Please design the tray on which a dental laboratory fires its zirconia crowns.

Fifteen crowns share one tray, and each needs about 1.9 cm². Some work stands straight on a flat face, other work lies in a shallow bed of beads; one tray should serve both. The load is 0.5 kg at most.

The tray lies on a ceramic ring, Ø70 outside and Ø61.5 inside. The ring's upper edge is cut by four windows 29 mm wide, so only four lands carry the tray. For a second level another such ring, 28 mm high, stands on the tray with its uncut edge down, and carries the next tray. Each tray has to centre itself on the ring below and centre the ring above, whichever way up it lies. Work up to 20 mm tall must fit between two levels.

It is fired in air at up to 1560 °C, set in and taken out with tongs, and must leave no stain. One goes with each furnace, 400 a year.

Fifteen crowns at 1.9 cm² need about 28 cm², which a round face of Ø60 gives. I press the tray dry from alumina and fire it: it bears 1560 °C in air and doesn't stain zirconia.

The rim is Ø70 x 4, as wide as the rings. A Ø60 boss stands 1.5 mm out of each side, so the tray centres on a ring either way up. In the Ø61.5 bore it has 0.75 mm a side, enough for fired sizes that stray by 1%. Between two levels the bosses leave 28 − 2 × 1.5 = 25 mm for the work.

One boss is flat, for work that stands by itself. The other has a trough of Ø55, 3 mm deep, for beads, with room for only twelve such crowns; its 2 mm corner radius avoids a sharp notch. Under the trough 4 mm of alumina remains. With 5 N spread over it the bending stress is about 3 × 5 × 3.2/(8π × 4²) = 0.12 MPa. Outer edges are chamfered 0.4 mm against chipping.

The part in CadQuery (millimetres):

```python
"""Sintering tray. Reversible: the flat face is up, the trough for beads is down."""

import cadquery as cq

BREAK = 0.4
RING_D = 70
TRAY_T, TRAY_BOSS_D, TRAY_BOSS_H = 4, 60, 1.5
TROUGH_D, TROUGH_DEPTH, TROUGH_R = 55, 3, 2


def disc(d, z0, z1):
    return cq.Workplane("XY", origin=(0, 0, z0)).circle(d / 2).extrude(z1 - z0)


rim = disc(RING_D, 0, TRAY_T).edges("%CIRCLE").chamfer(BREAK)
boss = disc(TRAY_BOSS_D, -TRAY_BOSS_H, TRAY_T + TRAY_BOSS_H).edges("%CIRCLE").chamfer(BREAK)
trough = disc(TROUGH_D, -TRAY_BOSS_H, TROUGH_DEPTH - TRAY_BOSS_H).faces(">Z").edges().fillet(TROUGH_R)

result = rim.union(boss).cut(trough)
```
